- Keeps a spur gear from sliding along its shaft, in the drive of a bag mixer.
- Datum: the gear's free end face. The inner ring of a ball bearing begins 41 mm from it.
- The shaft between them is 20.97 mm across for 40 mm, then steps down to 20 mm under the bearing.
- The bearing's inner ring is 27 mm across; its outer ring stands still and must not be touched.
- The gear's hub is 32 mm across.
- Turns with the shaft, ±30° at up to 60 swings a minute. Spur teeth give almost no push along the shaft.
- The gear must not be clamped between its neighbours.
- Four in each mixer, 160 a year; greased surroundings.

With almost no axial load, a plain tube between gear and bearing is enough, and saves a groove and a circlip in the shaft. I turn and drill it from aluminium bar and anodise it.

The length is 40.9 mm in a 41 mm gap, so 0.1 mm of play remains and nothing is clamped. The outside is 25 mm: it bears on the bearing's 27 mm inner ring and stays clear of the outer one. The bore is 21.25 mm, which slides over the 20.97 mm seat with 0.28 mm to spare and needs no reaming. This leaves a wall of 1.9 mm. Both ends are alike, so it can't be fitted the wrong way round.

The model, in FreeCAD:

```python
"""Gear sleeve."""

import FreeCAD as App
import Part
from FreeCAD import Vector

GEAR_LENGTH = 16
COLLAR_D = 25
COLLAR_LENGTH = 6
GEAR_BORE = 21
BEARING_W = 12
FRAME_Y = 30
FRONT_T = 15
SPACER_LENGTH = 60
REAR_PLATE_Y = FRAME_Y + FRONT_T + SPACER_LENGTH
COLLAR_Y = FRAME_Y + BEARING_W
GEAR_Y = COLLAR_Y + COLLAR_LENGTH


def bush(outside, bore, length):
    ring = Part.makeCylinder(outside / 2, length)
    hole = Part.makeCylinder(bore / 2, length + 2, Vector(0, 0, -1))
    return ring.cut(hole)


GEAR_SLEEVE = (COLLAR_D, GEAR_BORE + 0.25, REAR_PLATE_Y - GEAR_Y - GEAR_LENGTH - 0.1)

result = bush(*GEAR_SLEEVE)
Part.show(result)
```
